A drone's satellite antenna, a puck 114 mm across, 17 mm high and 140 g in mass, with a compass inside, must stand at least 60 mm above the top plate, away from the heavy currents in the body. The puck has an M8 thread in its base, 12 mm deep; the plate is 5 mm thick, with a 6.6 mm hole that an M6 × 16 screw enters from below. Equipment on the plate starts 53 mm from the hole, a hard landing loads the puck with 22 g, and 40 are needed a year for outdoor use.

Steel would disturb the compass, so the mast is 6061, turned in one piece with its stud. It is 57 mm high to the shoulder, and a thin nut on the stud carries the puck about 64 mm up, never under 63.

The load is small: 0.14 kg at 22 g is 30 N. Even sideways at the puck's middle, 72 mm up, that is 2.2 N m at the foot; the mast's own 87 g, 25 mm up, adds 0.5 N m. The foot is 40 mm across and 4 mm thick at its edge, so one M6 screw holds it: 2.7 N m over a radius of 20 mm asks about 135 N. The screw has 11 mm in a thread 14 deep. A 45° cone leads from the foot to a 24 mm shaft.

The M8 stud is 17 mm long: about 10 mm go into the puck, 4 mm take the nut, and the rest is room to turn and a relief groove. The groove, 6 mm across, lets the thread run out. In the hard landing the puck's 30 N, 16 mm above it, bends it with 23 MPa, about a tenth of the yield strength of 6061-T6.

Tight on a plain shoulder, the puck would face wherever its thread happened to end, up to half a turn off, and a compass that is out of line with the drone gives a wrong heading. The M6 screw is out of reach once the body is closed, so the heading is set from above, also when a puck is replaced. The nut is an ISO 4035 M8 in A4 stainless, which is almost non-magnetic. It is run down to the shoulder first. The puck is screwed on by hand until it stops, turned back by one to two turns until it faces forward, and held there while the nut is tightened up against it with a flat 13 mm spanner.

CAD program (CadQuery, mm):

```python
"""Mast."""

import cadquery as cq

MAST_H = 57  # to the shoulder; the lock nut carries the puck at about 64
MAST_D = 24
MAST_FOOT = (40, 4)
MAST_STUD = 17  # relief, a thin nut that locks the puck's heading, and 10 in the puck
MAST_TAP = 14
PITCH = {3: 0.5, 4: 0.7, 5: 0.8, 6: 1, 8: 1.25, 10: 1.5, 12: 1.75}
CORE = {3: 2.5, 4: 3.3, 5: 4.2, 6: 5, 8: 6.8, 10: 8.5, 12: 10.2}
RELIEF = {8: (6, 2.5)}


def drill_depth(d, depth):
    return depth + 3 * PITCH[d]


def stud(d, length, z=0):
    """Outline of a threaded stud with its relief, from the shoulder at z to the axis."""
    neck, width = RELIEF[d]
    return [(neck / 2, z), (neck / 2, z + width), (d / 2, z + width), (d / 2, z + length - PITCH[d]), (d / 2 - PITCH[d], z + length), (0, z + length)]


r, foot = MAST_D / 2, MAST_FOOT[0] / 2
mast = (
    cq.Workplane("XZ")
    .polyline([(0, 0), (foot, 0), (foot, MAST_FOOT[1]), (r, MAST_FOOT[1] + foot - r), (r, MAST_H), *stud(8, MAST_STUD, MAST_H)])
    .close()
    .revolve(360, (0, 0, 0), (0, 1, 0))
)

# A blind thread, going up from the foot
mast = mast.faces("<Z").workplane().hole(6, MAST_TAP)
mast = mast.faces("<Z").workplane().hole(CORE[6], drill_depth(6, MAST_TAP))

result = mast
```
